- Holds the rotator's shaft in the hub of a hydraulic grab; the whole grab hangs from it.
- Datum: top face of the hub's deck plate, on the vertical axis.
- Shaft: 59 mm diameter, ending 13 mm below the datum. The rotator's 122 mm neck begins 107 mm above it.
- A 30 mm cross pin passes through the shaft, 50 mm above the datum.
- Deck: 10 mm steel plate, to be cut to suit. Five ribs under it can brace this part, down to 50 mm below the datum.
- Two oil pipes run down from the shaft's end, inside a 56 mm circle.
- Loads: 26 kN pull with shock, 840 N m of torque through the pin, and about 2 kN m of side bending, with shock, when the load hangs 100 mm off centre.
- The shaft must lift out after years in rain and mud.
- Quantity: 60 a year.

Pull and torque both enter through the cross pin; bending enters through the bore. A round S355 part does both and welds to the deck, so it is turned from hollow bar.

The body is 102 mm across and 82 mm high, which leaves 25 mm under the rotator's neck. Its wall is 21.4 mm. At the pin each wall takes 13 kN of pull and about 10 kN from torque, together 17 kN on 21.4 x 30 mm, or 26 MPa.

A foot of 112 mm sits on the deck. An 80 mm spigot runs through the deck and 40 mm below it, so the ribs can weld to its side and bending does not fall on the deck plate alone.

The bore is 59.2 mm, 0.2 mm over the shaft. It goes right through, which leaves the oil pipes free. It is finished after welding, because the deck and rib seams would pull a finished bore out of round.

The part in CadQuery (millimetres):

```python
"""Socket."""

import cadquery as cq

LEAD = 1  # lead-in chamfer
PLATE_T = 10  # thickness of the deck
DECK_Z = 550  # the deck's top; like CROSS_Z, it counts from the open grab's tips
RIB_H = 40
SOCKET_D, SOCKET_H, SOCKET_FOOT_D, SOCKET_FOOT_H, SOCKET_EDGE = 102, 82, 112, 15, 3
SOCKET_SPIGOT = 80  # it runs on below the deck, between the ribs
SOCKET_BORE = 59.2  # takes the rotator's 59 mm shaft; bored after welding
CROSS_Z = 600
CROSS_D = 30

foot = cq.Workplane("XY").circle(SOCKET_FOOT_D / 2).extrude(SOCKET_FOOT_H).faces(">Z").chamfer(SOCKET_EDGE)
spigot = cq.Workplane("XY").circle(SOCKET_SPIGOT / 2).extrude(-(PLATE_T + RIB_H)).faces("<Z").chamfer(LEAD)
cross = cq.Workplane("YZ", origin=(0, 0, CROSS_Z - DECK_Z)).circle(CROSS_D / 2).extrude(SOCKET_D, both=True)

socket = (
    cq.Workplane("XY")
    .circle(SOCKET_D / 2)
    .extrude(SOCKET_H)
    .faces(">Z")
    .chamfer(SOCKET_EDGE)
    .union(foot)
    .union(spigot)
    .faces(">Z")
    .workplane()
    .hole(SOCKET_BORE)
    .edges(cq.selectors.RadiusNthSelector(0))
    .chamfer(LEAD)
    .cut(cross)
)

result = socket
```
